This is the upright pivot pin of a television mount's arm, where the arm meets the wall frame. It also closes the fork that holds the arm.

Distances are from the outer face of the fork's first plate:
- first plate 0 to 3.4 mm, second plate 39.8 to 43.2 mm, both with 8.3 mm holes;
- the arm's plastic bearings, made for an 8 mm shaft, run between the plates, right up to the second one;
- then a 1.6 mm washer and a standard M8 lock nut, 9.2 mm high with its nylon ring;
- the nut draws the plates together by up to 0.6 mm, and is adjusted at assembly.

The arm pulls sideways with up to 1.7 kN, centred at 24 mm. Bearings must not run on thread for any of 20,000 swings. The head is in view, should be low and smooth, and takes a key. Black, dry rooms. Need: 400,000 a year.

Plates, washer and nut add up to 54 mm, so the bolt is 55 mm long and the nylon ring is fully engaged.

Treated as a beam between the plates, 1.7 kN at 24 mm gives 16.6 N m, or 330 MPa in an 8 mm shank. Hardened 23MnB4 carries that.

The thread decides against a catalogue screw. A standard M8 of this length has about 28 mm of thread, which would lie under the bearing next to the second plate. This one has 11.5 mm, starting 43.5 mm from the head. Its run-out begins at 41.75 mm, inside the second plate, so both bearings see only plain shank and the plate still has about 2 mm of full diameter to bear on.

At 400,000 a year the bolt is cold headed, thread rolled and blackened. The button head is 14 mm across and 4.4 mm high, with a 5 mm hexagon socket.

CAD program (CadQuery, mm):

```python
"""Wall bolt."""

import math

import cadquery as cq

PIVOT_D = 8
WALL_BOLT_L = 55
PITCH, THREAD_L, ROLLED_D = 1.25, 11.5, 7.2  # a short thread: the bushes run on plain shank
BUTTON_HEAD = {5: (9.5, 2.75, 3), 8: (14, 4.4, 5)}  # ISO 7380: across, high, key


def screw(d, length, across, high, edge):
    return (
        cq.Workplane("XZ")
        .moveTo(0, high)
        .lineTo(0.2 * across, high)
        .radiusArc((across / 2, edge), 0.45 * across)
        .lineTo(across / 2, 0)
        .lineTo(d / 2, 0)
        .lineTo(d / 2, 0.6 - length)
        .lineTo(d / 2 - 0.6, -length)
        .lineTo(0, -length)
        .close()
        .revolve(360, (0, 0), (0, 1))
    )


def make_button_screw(d, length):
    across, high, key = BUTTON_HEAD[d]
    socket = (
        cq.Workplane("XY", origin=(0, 0, high))
        .polygon(6, key / math.cos(math.pi / 6))
        .extrude(-0.6 * high)
    )
    return screw(d, length, across, high, 0.15 * high).cut(socket)


length = WALL_BOLT_L

step = (PIVOT_D - ROLLED_D) / 2
groove = (
    cq.Workplane("XZ")
    .moveTo(PIVOT_D / 2, THREAD_L - length)
    .line(0, PITCH + 0.5)
    .line(-step, -0.5)
    .line(0, -PITCH)
    .close()
    .revolve(360, (0, 0), (0, 1))
)

result = make_button_screw(PIVOT_D, length).cut(groove)
```
